Under a heated vacuum chamber, this connector takes current from an upright M20 electrode stem to a heavy cable. It is clamped between two nuts, 30 mm across flats. Measured from the stem's axis and the upper nut's face, the cable's lug bears on an upright face 46 mm out, with its M10 stud 45 mm down. The stud's knurled neck is pressed into an 11 mm hole, and the lug is 30 mm wide. The current reaches 263 A and averages 160 A rms. The air is dry and the joints are undone only for service. We need 60 a year.

An angle of solid copper does the job in one piece. I cut it by laser from 5 mm ETP copper, bend it once with a 5 mm inside radius, and tin it so that the clamped faces stay clean.

At 32 mm wide it covers the nuts' flats and the cable lug. The section is 160 mm², so 263 A gives 1.6 A/mm². Over a path of some 90 mm the loss is about 0.7 W, so the strip needs no cooling of its own.

A 20.5 mm hole clears the stem. The leg runs 17 mm past the stud's axis, to back the lug's flat palm.

The model, in OpenSCAD:

```openscad
// Electrode flag. Clamped between the stem's two nuts; the heater cable is bolted to its leg. 263 A on 160 mm2.
// Drawn upside down: the stem's axis is z, the upper nut's face lies at z = 0, and +z points down in the machine.

$fn = 96;

ELECTRODE_CLEAR = 20.5;
FLAG_W = 32;
FLAG_T = 5;
FLAG_REACH = 46;
FLAG_DROP = 45;
FLAG_END = 17;
FLAG_HOLE = 11;
eps = 0.01;

function arc(centre, r, from, to, steps = $fn / 4) =
    [for (i = [0 : steps])
        let (a = from + (to - from) * i / steps)
        centre + r * [cos(a), sin(a)]];

// Side view of the sheet, folded up at its far end with one inside radius.
module folded(thick, radius) {
    top = FLAG_DROP + FLAG_END;
    bend = [FLAG_REACH - thick - radius, thick + radius];
    polygon(concat(
        [[-FLAG_END, 0]],
        arc(bend, radius + thick, -90, 0),
        [[FLAG_REACH, top], [FLAG_REACH - thick, top]],
        arc(bend, radius, 0, -90),
        [[-FLAG_END, thick]]
    ));
}

module flag() {
    difference() {
        rotate([90, 0, 90])
            linear_extrude(height = FLAG_W, center = true)
                folded(FLAG_T, FLAG_T);

        translate([0, 0, -eps])
            cylinder(d = ELECTRODE_CLEAR, h = FLAG_T + 2 * eps);

        translate([0, FLAG_REACH + eps, FLAG_DROP])
            rotate([90, 0, 0])
                cylinder(d = FLAG_HOLE, h = FLAG_T + 2 * eps);
    }
}

flag();
```
